Datum: the jaw's pivot; x toward the handle, y away from the tool's centre line, z along the pivot, in mm.

- Two jaws face each other across the centre line at y = −23.5 and pick up household objects.
- Pivot: a 3 mm rivet between the head's cheeks, 12 apart, with ears of R7.
- Drive: a 3 mm cross pin moves along the centre line from x = 6.5 to 23.1, and up to 2 further as the jaws flex. The first 16.6 must turn the jaw 29°. The pin's carrier is 3 thick at z = 0, and both jaws work on the same pin.
- Open, the jaw stops against the head's flat shoulder, which points from the pivot 56° up from +x.
- The tip reaches about x = −90, y = 25 when open. A soft pad will be moulded on the inner side and must not peel.
- Loads: 6 N at the tip in use and 45 N at worst, with 165 N from the pin; 10 N sideways.
- 400,000 a year.

The pin's path and the 29° fix the drive. A straight slot that points at the pivot leans atan(6.5 / 23.5) = 15.5° when open and atan(23.1 / 23.5) = 44.5° when shut, which is the turn wanted. The slot is 3.2 mm wide and long enough for the extra 2 mm.

The slotted arm is 3.8 mm thick and lies wholly on one side of the pin's carrier, 0.2 mm clear of it. A second jaw, turned over, puts its arm on the other side. Both jaws are therefore the same moulding, and one tool design serves all 400,000.

I use PA6-GF30 for stiffness over the 90 mm reach. The hub is 11.4 mm wide between the cheeks.

Two grooves, 2.2 mm wide at their narrowest, core the root and spine into three ribs, which avoids thick sections. They are cut from the inner side, so the soft pad fills them. Three 2 mm holes through each outer rib key the pad against peeling.

The model, in CadQuery:

```python
"""Jaw."""

from math import atan2, cos, degrees, radians, sin, tan
import cadquery as cq

DRAFT = 1.5
CORE_DRAFT = 0.6
PLAY = 0.2
REACH = 40  # how far an open hollow runs on past its piece
PIN = 3
PIN_RUN = PIN + PLAY
PIVOT_Y = 23.5
EAR_R = 7
SHOULDER = 56
HEAD_THICK = 17.4
HEEL = cq.Vector(cos(radians(SHOULDER)), sin(radians(SHOULDER)))
MOUTH = 6
DRIVE_X = 6.5
EYE_THICK = 3
JAW_SWING, HUB_R, HUB_HALF, EAR_ROOM = 29, 5.3, MOUTH - 0.3, EAR_R + 0.5
JAW_ROWS = [(-7.3 * HEEL.x, -7.3 * HEEL.y, 8.6 * HEEL.x, 8.6 * HEEL.y, 7.2, 0.4, 1.5), (-8, 2, -0.7, 12.6, 7.2, 0.4, 2),
            (-14.5, 11, -8, 19.2, 7.2, 0.4, 2.3), (-23, 18.8, -18.5, 25.2, 7.2, 0.4, 2.5), (-33, 24.2, -31, 29.7, 7.2, 0.4, 2.5),
            (-45, 26.3, -45, 30.7, 7.2, 0.4, 2.5), (-58, 25.5, -58.5, 29.2, 7.2, 0.4, 2.3), (-70, 24.9, -70, 28.3, 7.1, 0.4, 2.2),
            (-79, 25.1, -79, 28.2, 6.4, 0.4, 2), (-85, 25.3, -85, 27.9, 4.4, 0.4, 1.6), (-88, 25.4, -88, 27, 1.5, 0.4, 0.8)]
SPINE_ROWS = [(-25, 18.4, -24, 22, 5.6), (-34, 20.5, -32, 26, 5.8), (-44, 20.6, -43, 28, 5.8), (-52, 20, -52, 28, 5.8), (-61, 19.4, -61, 27, 5.8),
              (-71, 19.6, -71, 26.5, 5.7), (-79, 21.7, -79, 26.5, 5.4)]
KEY_HOLES, KEY_D = [(-46, 23.4), (-57, 22.6), (-68, 22.2)], 2  # the lining is keyed through the spine's outer ribs
POCKET_TILT, POCKET_WIDE, POCKET_Z = -28, 2.2, 2.7
POCKET_FLOOR = 11
POCKET = [(-82.5, -REACH), (-82, -15.3), (-73.5, -10.9), (-63, -4.6), (-52, 2.3), (-45.5, 6.3), (-38, 9), (-25, 10.2), (-14, 9.8), (-3.6, 6.8), (-3, -REACH)]
ARM, ARM_LOW, ARM_THICK = [(-4.6, 0), (-3.7, -13), (-2.6, -20.5), (6.2, -38.7), (14.6, -36.3), (4.6, 0)], EYE_THICK / 2 + PLAY, 3.8
SLOT_LEAN = atan2(DRIVE_X, PIVOT_Y)
STROKE = PIVOT_Y * tan(SLOT_LEAN + radians(JAW_SWING)) - DRIVE_X
OVERTRAVEL = 2  # the driver runs on while shut jaws flex


def section(xa, ya, xb, yb, runs):
    """A closed section that stands on the line from a to b. Its upper half is straight runs and corners; a fullness of 0.55 is round."""
    way = cq.Vector(xb - xa, yb - ya).normalized()
    place = lambda u, z: cq.Vector(xa, ya, z) + way * u
    edges = []
    for side in (1, -1):
        for *points, full in runs:
            a, *corner, b = [place(u, side * z) for u, z in points]
            if corner:
                edges.append(cq.Edge.makeBezier([a, a + (corner[0] - a) * full, b + (corner[0] - b) * full, b]))
            else:
                edges.append(cq.Edge.makeLine(a, b))
    return cq.Wire.assembleEdges(edges)


def cornered(points, radii):
    """The runs through the points, with a round at each corner."""
    runs, start = [], points[0]
    for before, corner, after, radius in zip(points, points[1:], points[2:], radii):
        at = cq.Vector(corner)
        ends = [(at + (cq.Vector(p) - at).normalized() * radius).toTuple()[:2] for p in (before, after)]
        runs += [(start, ends[0], 0), (ends[0], corner, ends[1], 0.55)] if radius else [(start, corner, 0)]
        start = ends[1]
    return [*runs, (start, points[-1], 0)]


def slab(xa, ya, xb, yb, half, round_a, round_b):
    """Flat faces and round corners, drafted both ways from the parting."""
    width, lean = cq.Vector(xb - xa, yb - ya).Length, half * tan(radians(DRAFT))
    return section(xa, ya, xb, yb, cornered([(0, 0), (lean, half), (width - lean, half), (width, 0)], (round_a, round_b)))


def flowing(shape, rows):
    """A loft through the rows, with a section eased in between each two."""
    beyond = lambda a, b, c: [3 * p - 3 * q + r for p, q, r in zip(a, b, c)]
    padded = [beyond(*rows[:3]), *rows, beyond(*rows[:-4:-1])]
    between = [[(9 * (b + c) - a - d) / 16 for a, b, c, d in zip(*padded[k:k + 4])] for k in range(len(rows) - 1)]
    return cq.Solid.makeLoft([shape(*row) for pair in zip(rows, between) for row in pair] + [shape(*rows[-1])])


def arm_outline():
    return cq.Sketch().polygon([*ARM, ARM[0]]).vertices("<Y or >X").fillet(3)


def jaw_form():
    form = cq.Workplane(obj=flowing(slab, JAW_ROWS))
    for way in (1, -1):  # room for the head's ears
        room = (
            cq.Workplane("XY", origin=(EAR_R, 0, way * HUB_HALF))
            .slot2D(2 * (EAR_R + EAR_ROOM), 2 * EAR_ROOM)
            .extrude(way * 2)
        )
        form = form.cut(room)
    form = form.union(cq.Workplane("XY").circle(HUB_R).extrude(HUB_HALF, both=True, taper=DRAFT))
    form = form.union(
        cq.Workplane("XY", origin=(0, 0, ARM_LOW)).placeSketch(arm_outline()).extrude(ARM_THICK, taper=CORE_DRAFT)
    )

    # the cross pin's slot
    near, far = [cq.Vector(x, -PIVOT_Y) for x in (DRIVE_X, DRIVE_X + STROKE + OVERTRAVEL)]
    middle = near.normalized() * ((near.Length + far.Length) / 2)
    slot = (
        cq.Workplane("XY", origin=(middle.x, middle.y, ARM_LOW))
        .slot2D(far.Length - near.Length + 2 * PLAY + PIN_RUN, PIN_RUN, degrees(atan2(-PIVOT_Y, DRIVE_X)))
        .extrude(ARM_THICK, taper=-CORE_DRAFT)
    )
    form = form.cut(slot)

    form = form.union(cq.Workplane(obj=flowing(lambda *row: slab(*row, 0.8, 0.5), SPINE_ROWS)))
    for way in (1, -1):
        keys = cq.Workplane("XY", origin=(0, 0, way * POCKET_Z)).pushPoints(KEY_HOLES).circle(KEY_D / 2).extrude(way * 4)
        form = form.cut(keys)
    return form.cut(cq.Workplane("XY").circle(PIN_RUN / 2).extrude(HEAD_THICK / 2, both=True))


def jaw_pockets():
    """Two grooves core root and spine into three ribs, from the inner side; the lining fills them."""
    low = -2 * REACH
    half = POCKET_WIDE / 2
    half_low = half + (POCKET_FLOOR - low) * tan(radians(CORE_DRAFT))
    wedge = (
        cq.Workplane("YZ")
        .polyline([(POCKET_FLOOR, -half), (POCKET_FLOOR, half), (low, half_low), (low, -half_low)])
        .close()
        .extrude(3 * REACH, both=True)
    )
    pocket = (
        cq.Workplane("XY")
        .polyline(POCKET)
        .close()
        .extrude(POCKET_WIDE, both=True)
        .intersect(wedge)
        .rotate((0, 0, 0), (0, 0, 1), POCKET_TILT)
    )
    return [pocket.translate((0, 0, z)) for z in (POCKET_Z, -POCKET_Z)]


def make_jaw():
    """Both jaws are alike: turned over, their slotted arms lie on either side of the driver."""
    jaw = jaw_form()
    for pocket in jaw_pockets():
        jaw = jaw.cut(pocket)
    return jaw


result = make_jaw()
```
